- Closes a speed controller's box from below, under a drone's arm, and carries a status lamp's lens.
- Datum: the box's rim, facing down, 116 × 54 mm outside with 6 mm corners and 2 mm wall; x runs toward the leads' end from the centre.
- A soft rubber bead on the rim needs a gap of 1.4 mm.
- The circuit board's underside lies 4.4 mm above the rim. Bosses behind it take 2.9 mm tapping screws at x = 37 and −49.5, y = ±18.5, which must hold board and lid together.
- Parts on the board need 14 mm below it.
- A rubber wedge with the leads, 42 mm wide, fills the end wall down to 9.1 mm below the rim.
- The lamp shines down at x = −32; its clear polycarbonate lens is to be welded on, watertight. The lens's flat rim is 32 mm square outside and 28.1 mm inside; 1 mm deeper the inside is 27.7 mm.
- Hosed down daily.
- 40,000 a year.

The lens decides the material: it is polycarbonate, and a tight ultrasonic weld wants the same plastic on both sides. PC is also stiff and takes knocks. Its resistance to spray mixes must be tested.

The lid is a tray with 2 mm walls, moulded in one pull. Its underside lies 12 mm below the box's rim, which leaves 14.4 mm inside, under the board. Four hollow posts rise 5.8 mm above the lid's own rim and press the board on its bosses. They are the hard stop that keeps the 1.4 mm gap, whatever the screws' torque. The screw heads sink into 6 mm wells, on a 2 mm floor. The 3.2 mm holes in these floors lead into the box inside the bead, and a bare screw head wouldn't keep the hose's water out. So each screw is driven into a ring of wet alkoxy-cure silicone, which spares PC, under its head. The ring must be renewed whenever the lid has been off.

The long span between screws is 86.5 mm, and there the lid will bow a little; the soft bead has to follow.

A notch in the end wall takes the leads' wedge. Round the lamp's 26 mm square window stands a frame, 27.8 mm across and 1 mm high, to centre the lens for welding. It leaves 0.1 mm a side. The lens narrows inward, so a frame of 28.2 mm would be 0.15 mm too wide at its edge, and the lens would jam 0.45 mm short of the lid. A pointed ridge 0.5 mm high runs round the frame, 30 mm across, under the middle of the lens's rim. It starts the melt; between flat faces the weld couldn't be trusted to be watertight.

CAD program (build123d, mm):

```python
"""Controller lid. z = 0 is the axis of the arm's tube, 29 mm above the box's rim; z points up."""

import math
from collections import namedtuple
from build123d import *

ESC_L = 116
ESC_W = 54
ESC_RIM = -29
ESC_FLOOR = -41
ESC_WALL = 2
ESC_BOARD_Z = -23
LAMP_X = -32
ESC_SCREWS = [(x, y) for x in (37, -49.5) for y in (18.5, -18.5)]
SEAL_GAP = 1.4
BOARD_T = 1.6
ESC_PADS = {name: (48, 8.4 * k) for k, name in enumerate(("minus", "C", "B", "A", "plus"), -2)} | {"bus": (38, -8), "lock": (38, 1.5), "valve": (38, 9.5)}
POWER_D, PHASE_D, BUS_D = 4.5, 3.5, 3.5  # 4 mm2 leads, the windings' sleeved ends, signal leads
CUT = Mode.SUBTRACT
Port = namedtuple("Port", "angle wall middle width span leads")  # the way it faces, its wall's and its own middle, its z from and to; leads: (along, z, d)


def tan(angle):
    return math.tan(math.radians(angle))


def outline(points, z=0, inset=0):
    """A closed wire through corners (x, y, radius), anticlockwise, moved inward by inset."""
    corners, spots = [Vector(p[0], p[1], z) for p in points], []
    for k, corner in enumerate(corners):
        a, b = (corner - corners[k - 1]).normalized(), (corners[(k + 1) % len(corners)] - corner).normalized()
        turn = math.atan2(a.cross(b).Z, a.dot(b))
        inward = Vector(-a.Y - b.Y, a.X + b.X).normalized()
        corner += inward * (inset / math.cos(turn / 2))
        radius = max(points[k][2] - math.copysign(1, turn) * inset, 0.3) if len(points[k]) > 2 else 0
        back, sag = radius * abs(math.tan(turn / 2)), radius * (1 / math.cos(turn / 2) - 1)
        spots.append((corner - a * back, corner + inward * math.copysign(sag, turn), corner + b * back) if radius else (corner,))
    edges = []
    for k, spot in enumerate(spots):
        edges += [Edge.make_three_point_arc(*spot)] if len(spot) == 3 else []
        edges.append(Edge.make_line(spot[-1], spots[(k + 1) % len(spots)][0]))
    return Wire(edges)


def oblong(length, width, radius=0, x=0, y=0):
    return [(x + a * length / 2, y + b * width / 2, *([radius] if radius else [])) for a, b in ((-1, -1), (1, -1), (1, 1), (-1, 1))]


def tiers(points, *levels, at=Plane.XY):
    """A solid through one outline at several (height, inset)."""
    return Solid.make_loft([at * outline(points, z, inset) for z, inset in levels], ruled=True)


def drafted(points, z0, z1, draft=1.0, inset=0, at=Plane.XY):
    """The outline at z0, narrowing toward z1."""
    return tiers(points, (z0, inset), (z1, inset + abs(z1 - z0) * tan(draft)), at=at)


def turned(profile, x=0, y=0, at=Plane.XY):
    """A solid of revolution about z from corners (r, z)."""
    face = Face(Wire.make_polygon([(r, 0, z) for r, z in profile]))
    return Solid.revolve(face, 360, Axis.Z).moved(at.location * Location((x, y, 0)))


def boss(x, y, d, z0, z1, draft=1.0, at=Plane.XY):
    """A round boss or core pin, d across at z0 and narrowing toward z1."""
    return turned([(0, z0), (d / 2, z0), (d / 2 - abs(z1 - z0) * tan(draft), z1), (0, z1)], x, y, at)


def port_block(port, z0, z1, squeeze=0.0, through=0.0):
    """The wedge of a seal that takes leads through a wall; with no squeeze, the notches for it."""
    at = Plane(Rot(Z=port.angle) * Pos(port.wall, port.middle, 0))
    plan = oblong(4.6 + through, port.width + 2 * squeeze, 0.9)
    return tiers(plan, (z0 - squeeze, 0.6), (-SEAL_GAP / 2, 0), (SEAL_GAP / 2, 0), (z1 + squeeze, 0.6), at=at)


def notches(ports):
    return [port_block(port, *port.span, through=1.3) for port in ports]


def tower(x, y, z0, z1, d=7.4, floor=2.0):
    """The well that takes a screw's head from z0 down to a floor at z1."""
    s = math.copysign(1, z1 - z0)
    seat = z1 - s * floor
    return turned([(0, z0 - s), (d / 2 + abs(seat - z0 + s) * tan(1), z0 - s), (d / 2, seat), (d / 4 + 0.1, seat), (d / 4 + 0.05, z1 + s * 0.2),
                   (0, z1 + s * 0.2)], x, y)


ESC_PLAN = oblong(ESC_L, ESC_W, 6)
ESC_SEAL, ESC_LID_RIM = Pos(0, 0, ESC_RIM - SEAL_GAP / 2), ESC_RIM - SEAL_GAP
ESC_LEADS = {"plus": (0, POWER_D), "minus": (0, POWER_D), **dict.fromkeys("ABC", (0, PHASE_D)), "bus": (-5.4, BUS_D), "lock": (-5.4, 2), "valve": (-5.4, 2.5)}
ESC_PORTS = [Port(0, (ESC_L - ESC_WALL) / 2, 0, 42, (-8.4, 4), [(-ESC_PADS[name][1], *rest) for name, rest in ESC_LEADS.items()])]


def esc_port():
    return notches(ESC_PORTS)[0].moved(ESC_SEAL)


def esc_lid_room(inset=ESC_WALL):
    return drafted(ESC_PLAN, ESC_LID_RIM + 1, ESC_FLOOR + inset, 4, inset - 0.07)


with BuildPart() as p:
    add(tiers(ESC_PLAN, (ESC_LID_RIM, 0), (ESC_FLOOR + 1, 0.7), (ESC_FLOOR, 1.7)))
    add(esc_lid_room(), mode=CUT)
    add([boss(x, y, 9.4, ESC_FLOOR + 1, ESC_BOARD_Z - BOARD_T, 2) for x, y in ESC_SCREWS])
    add([tower(x, y, ESC_FLOOR, ESC_BOARD_Z - BOARD_T, 6) for x, y in ESC_SCREWS], mode=CUT)  # silicone under each head seals its hole
    add(drafted(oblong(27.8, 27.8, 6.9, LAMP_X), ESC_FLOOR + 0.1, ESC_FLOOR - 1, 8))  # centres the lens
    ridge = oblong(30, 30, 8, LAMP_X)  # melts as the lens is welded on
    add(tiers(ridge, (ESC_FLOOR + 0.1, -0.36), (ESC_FLOOR - 0.5, -0.02)) - tiers(ridge, (ESC_FLOOR + 0.1, 0.36), (ESC_FLOOR - 0.5, 0.02)))
    add([drafted(oblong(26, 26, 6, LAMP_X), ESC_FLOOR - 1.1, ESC_FLOOR + 3), esc_port()], mode=CUT)

result = p.part
```
